At the tail of a hollow rod in an air cylinder, one piece has to clamp a piston, strike a rubber buffer and let air into the rod. The rod ends in M16 x 1.5, stands 12 mm out of the piston's clamping face and has an 8 mm airway through its centre. The buffer is a ring of 10.5 x 25 mm, met squarely 27 mm behind the clamping face with up to 1.8 kN. At the end of the stroke the piece enters a partition's bore of 32.2 mm, and air must still flow. The piston's recess is 46 mm wide, and a socket must reach in from behind. Yearly need: 60.

A long nut does all three jobs. I cut it from 24 mm hexagon bar in C45, so a common socket turns it. Its corners measure 27.7 mm, which passes the 32.2 mm bore, and the flats leave about 315 mm2 for air.

The hole is blind. M16 x 1.5 runs 14.5 mm deep for the 12 mm of rod, and the drilling goes on to 20 mm as a small chamber. The far end stays closed, so the buffer meets a whole face and not the mouth of a hole.

Air enters through a 6 mm cross hole, 18 mm from the clamping face and so beyond the rod's end. Its two mouths give 57 mm2 against 50 mm2 in the airway, so the nut doesn't throttle the piston. Both ends are chamfered, and zinc keeps rust off.

The part in CadQuery (millimetres):

```python
"""Striker nut."""

from math import cos, pi, radians, tan
import cadquery as cq

LEAD = 0.5
DRILL_POINT = 118
M16_FINE = (16, 1.5)
STRIKER_AF, STRIKER_L, STRIKER_GRIP, STRIKER_HOLE = 24, 27, 12, 18
CROSS_HOLE_D = 6


def turn(corners):
    """A turned shape about the z axis: corners (diameter, z)."""
    points = [(d / 2, z) for d, z in corners]
    return cq.Workplane("XZ").polyline(points).close().revolve(360, (0, 0, 0), (0, 1, 0))


def point_of(d):
    return d / 2 / tan(radians(DRILL_POINT / 2))


def tap_drill(thread):
    return round((thread[0] - thread[1]) * 20) / 20


def tapped_bore(thread, tap_depth, depth):
    mouth, d = thread[0], tap_drill(thread)
    sink = mouth + 2 * LEAD
    return turn([
        (0, -1), (sink, -1), (sink, 0), (mouth, LEAD),
        (mouth, tap_depth), (d, tap_depth), (d, depth), (0, depth + point_of(d)),
    ])


def crowned_hexagon(across, height):
    corner, drop = across / cos(pi / 6) + 0.1, across * 0.048
    crown = turn([
        (0, 0), (across - 0.1, 0), (corner, drop),
        (corner, height - drop), (across - 0.1, height), (0, height),
    ])
    return cq.Workplane("XY").polygon(6, across / cos(pi / 6)).extrude(height).intersect(crown)


cross_hole = (
    cq.Workplane("XZ", origin=(0, 0, STRIKER_HOLE))
    .circle(CROSS_HOLE_D / 2)
    .extrude(STRIKER_AF, both=True)
)

result = (
    crowned_hexagon(STRIKER_AF, STRIKER_L)
    .cut(tapped_bore(M16_FINE, STRIKER_GRIP + 2.5, STRIKER_HOLE + 2))
    .cut(cross_hole)
)
```
